A greased pivot needs an end cap. Each robot has two, so the shop makes 800 a year.

Datum: the milled face of the eye that the cap closes, z outward.
- The eye is 138 across at the face. Its bore is 94.96, free to a depth of 5.5, where a bearing's outer ring starts.
- It has eight M6 threads on a 116 circle.
- A locknut, 75 across, stands on the axis from z = 0 to 11, and the pin's end reaches z = 13. Both turn against the cap. Inside the bore the bearing's rollers and cage reach a diameter of 82 at z = -3.
- Grease is pumped in at the middle through a standard M10×1 nipple and pushes through the bearing behind.

The pivot swings slowly through 134° and is hosed with salt water. The cap carries no load but the grease's pressure.

The cap is round in every feature, so it is turned from C45 bar, then drilled and blackened. Blackening alone does not stop rust under salt water. So once the cap is screwed on and its sealant has cured, the cap, its screw heads and the ring of milled face left bare round it, 3 wide, are degreased and given two coats of epoxy paint, with the nipple masked. A pressing would need a tool, and its thin wall would not hold a nipple.

A spigot of 94.9 enters the bore by 3 and stops 2.5 short of the bearing's ring, so the screws close the cap on the eye's face and never on the bearing. The flange is 132 across and 9 thick, with eight holes of 6.6. Metal on metal alone would let salt water creep in to the bearing. So both faces are degreased, and the cap goes on with an unbroken bead of anaerobic flange sealant between the bore and the screws. The sealant cures before any grease is pumped in.

Inside, one bore of 86 runs from the spigot's end to z = 15. It clears the locknut by 5.5 all round, the pin's end by 2, and the cage by about 2. The little room left fills quickly with grease.

The crown is 100 across and ends at z = 22. That leaves an end wall of 7, enough for seven turns of the nipple's thread.

The part in FreeCAD (millimetres):

```python
"""Link cap."""

import math
import FreeCAD as App
import Part
from FreeCAD import Vector

CLEAR = {6: 6.6}
PILOT_PLAY = 0.12  # comes off the large pilots


def polar(radius, angle):
    return radius * math.cos(math.radians(angle)), radius * math.sin(math.radians(angle))


def circle_of(count, diameter, first=0):
    return [polar(diameter / 2, first + 360 * k / count) for k in range(count)]


CAP_D, CAP_T, CAP_H, CAP_ROOM = 132, 9, 22, 15
CAP_SCREWS = circle_of(8, 116, 22.5)  # M6
CAP_GREASE = 10  # M10x1, tapped right through
B32012 = (60, 95, 23, 17.5)

# blackened, and painted once it is fitted
pilot = (B32012[1] - PILOT_PLAY) / 2
flange = CAP_D / 2
boss = 100 / 2
room = 86 / 2
edge = 0.5

# Outer corners are chamfered
profile = [
    (room + edge, -3),
    (pilot - edge, -3),
    (pilot, -3 + edge),
    (pilot, 0),
    (flange - edge, 0),
    (flange, edge),
    (flange, CAP_T - edge),
    (flange - edge, CAP_T),
    (boss, CAP_T),
    (boss, CAP_H - edge),
    (boss - edge, CAP_H),
    (0, CAP_H),
    (0, CAP_ROOM),
    (room, CAP_ROOM),
    (room, -3 + edge),
]
points = [Vector(r, 0, z) for r, z in profile]
face = Part.Face(Part.makePolygon(points + points[:1]))
piece = face.revolve(Vector(0, 0, 0), Vector(0, 0, 1), 360)

# no grooves: anaerobic flange sealant closes the joint
holes = [Part.makeCylinder(CLEAR[6] / 2, CAP_T + 2, Vector(x, y, -1)) for x, y in CAP_SCREWS]
holes.append(Part.makeCylinder(CAP_GREASE / 2, CAP_H - CAP_ROOM + 2, Vector(0, 0, CAP_ROOM - 1)))

result = piece.cut(holes)
Part.show(result)
```
